One prong of the robot's forearm holds a toothed belt in an open-sided room. Design its cover: dust-tight, proof against spatter and knocks, removable for belt service.

Datum is the wrist's tilt axis on the prong's milled face; first number rearward, second upward, in mm. The face's outline has corners (−50,−57) R50, (140,−28) R500, (380,−34) R12, (380,68) R12, (330,82) R110, (180,77) R900, (−50,44) R48. M4 threads stand at (−33.5,31.5), (−32,−30.5), (67,−34), (134.5,−25.5), (210,−25), (304,−27), (375,−10), (375,54), (245.5,74), (139,66), (56,54).

Above the face rise a pulley hub at the datum, 16 across and 10.7 high, and a motor shaft at (303,52), 8 high. The pulleys' rims, 32 and 23 across, rise 4.7. The cover may stand 30 mm proud, with no screw heads sticking out. The arm enters narrow frames. 1,500 yearly; tooling at most €15,000.

The curved outline, 430 × 130 mm, and a depth of more than 10.7 mm make this a shallow dish. Pressing it would take a large die and die casting a costlier one, so it is sand cast in A356 over a core, then faced, drilled and counterbored.

Its height comes from the hub: 10.7 mm, plus 2.3 mm of air for a cast surface, plus a 4 mm wall gives 17 mm. The sides are also 4 mm thick and have 1.5° of draft. The outer edge is rounded to 7 mm, so it slides off a fixture.

The threads lie only 5 mm inside the outline, where a 4 mm wall leaves no room for a screw. Each screw therefore sits in a scallop 11 mm wide, open to the outside, and the wall passes round it within. The heads bear 8 mm above the joint and end at 12 mm, 5 mm below the cover's top. The room stays shut behind them. The joint is bedded on liquid gasket, which is not drawn, because bare metal would let dust in between screws up to 131 mm apart. The gasket is renewed each time the cover comes off.

The part in CadQuery (millimetres):

```python
"""Far cover. The brief's datum lies at (-74, -630, 0); y runs rearward, z upward, and the cover rises from the face toward -x."""

import math
import cadquery as cq

STOCK = 3  # left on castings wherever they are machined


def flare(length, draft):
    return abs(length) * math.tan(math.radians(draft))


def outline(rim, grow=0.0):
    """A wire round corners (u, v, radius), listed anticlockwise; grow offsets it."""
    pts, ends = [cq.Vector(u, v) for u, v, _ in rim], []
    for k, (_, _, radius) in enumerate(rim):
        a, b = (pts[k] - pts[k - 1]).normalized(), (pts[(k + 1) % len(pts)] - pts[k]).normalized()
        turn = math.atan2(a.cross(b).z, a.dot(b))
        out = cq.Vector(a.y + b.y, -a.x - b.x).normalized()
        p = pts[k] + out * (grow / math.cos(turn / 2))
        r = max(radius + math.copysign(1, turn) * grow, 1)
        run = r * abs(math.tan(turn / 2))
        ends.append((p - a * run, p - out * math.copysign(r / math.cos(turn / 2) - r, turn), p + b * run))
    edges = []
    for k, (start, middle, end) in enumerate(ends):
        edges.append(cq.Edge.makeThreePointArc(start, middle, end))
        edges.append(cq.Edge.makeLine(end, ends[(k + 1) % len(ends)][0]))
    return cq.Wire.assembleEdges(edges)


def along_rim(rim, inset, near):
    """Spots that lie inset from an outline, each next to a given place."""
    line, spots = outline(rim, -inset), []
    for u, v in near:
        p, vertex = cq.Vector(u, v), cq.Vertex.makeVertex(u, v, 0)
        edge = min(line.Edges(), key=lambda e: e.distance(vertex))
        if edge.geomType() == "CIRCLE":
            centre = edge.arcCenter()
            foot = centre + (p - centre).normalized() * edge.radius()
        else:
            start, way = edge.startPoint(), edge.tangentAt(0)
            foot = start + way * (p - start).dot(way)
        spots.append((round(2 * foot.x) / 2, round(2 * foot.y) / 2))
    return spots


def at(level):
    return cq.Workplane("YZ", origin=(level, 0, 0))


def prism(rim, a, b, grow=0.0, draft=0.0, edge=0.0):
    """Lofts an outline along x from a down to b, narrowing by draft; edge rounds the end at b."""
    wires = [
        outline(rim, grow).moved(cq.Location(at(a).plane)),
        outline(rim, grow - flare(b - a, draft)).moved(cq.Location(at(b).plane)),
    ]
    return cq.Workplane(obj=cq.Solid.makeLoft(wires, True)).faces("<X").edges().fillet(edge)


COVER_WALL, COVER_INSET, COVER_SCALLOP = 4, 5, 11
COVER_EDGE = 7
FAR_FACE = -74
FAR_COVER_H = 17
PRONG_REAR = -250
FAR_PRONG = [(-680, -57, 50), (-490, -28, 500), (PRONG_REAR, -34, 12), (PRONG_REAR, 68, 12), (-300, 82, 110), (-450, 77, 900), (-680, 44, 48)]
FAR_SCREWS = along_rim(FAR_PRONG, COVER_INSET, [(-668, 36), (-668, -36), (-562, -42), (-495, -32), (-420, -32), (-326, -34), (-250, -10), (-250, 54), (-385, 84), (-492, 75), (-575, 62)])
SCREW_CLEARANCE = 4.5  # M4
SCREW_GRIP = 8  # from the face to the heads

rough, top = FAR_FACE + STOCK, FAR_FACE - FAR_COVER_H
head = FAR_FACE - SCREW_GRIP

# The hollow, less a tapered boss round each screw
room = prism(FAR_PRONG, rough + 1, top + COVER_WALL, grow=-COVER_WALL, draft=1.5, edge=COVER_EDGE - COVER_WALL)
boss_r = (COVER_SCALLOP + 6) / 2 + flare(FAR_COVER_H, 1.2)
boss_h = rough + 2 - top
boss = cq.Solid.makeCone(boss_r, boss_r - flare(boss_h, 1.2), boss_h)
bosses = at(top).pushPoints(FAR_SCREWS).eachpoint(lambda loc: boss.moved(loc), True)
room = room.cut(bosses)

# The casting
cover = prism(FAR_PRONG, rough, top, draft=1.5, edge=COVER_EDGE).cut(room)

# The milled face
cover = cover.cut(at(FAR_FACE).center(-465, 12).rect(600, 300).extrude(STOCK + 1))

# Screw holes and scallops
cover = cover.cut(at(FAR_FACE).pushPoints(FAR_SCREWS).circle(SCREW_CLEARANCE / 2).extrude(-(SCREW_GRIP + 0.5)))
scallop_depth = FAR_COVER_H - SCREW_GRIP + 1
cover = cover.cut(at(head).pushPoints(FAR_SCREWS).circle(COVER_SCALLOP / 2).extrude(-scallop_depth))
mouths = along_rim(FAR_PRONG, -2, FAR_SCREWS)  # takes each scallop's sharp lips off
cover = cover.cut(at(head).pushPoints(mouths).circle(14 / 2).extrude(-scallop_depth))

result = cover
```
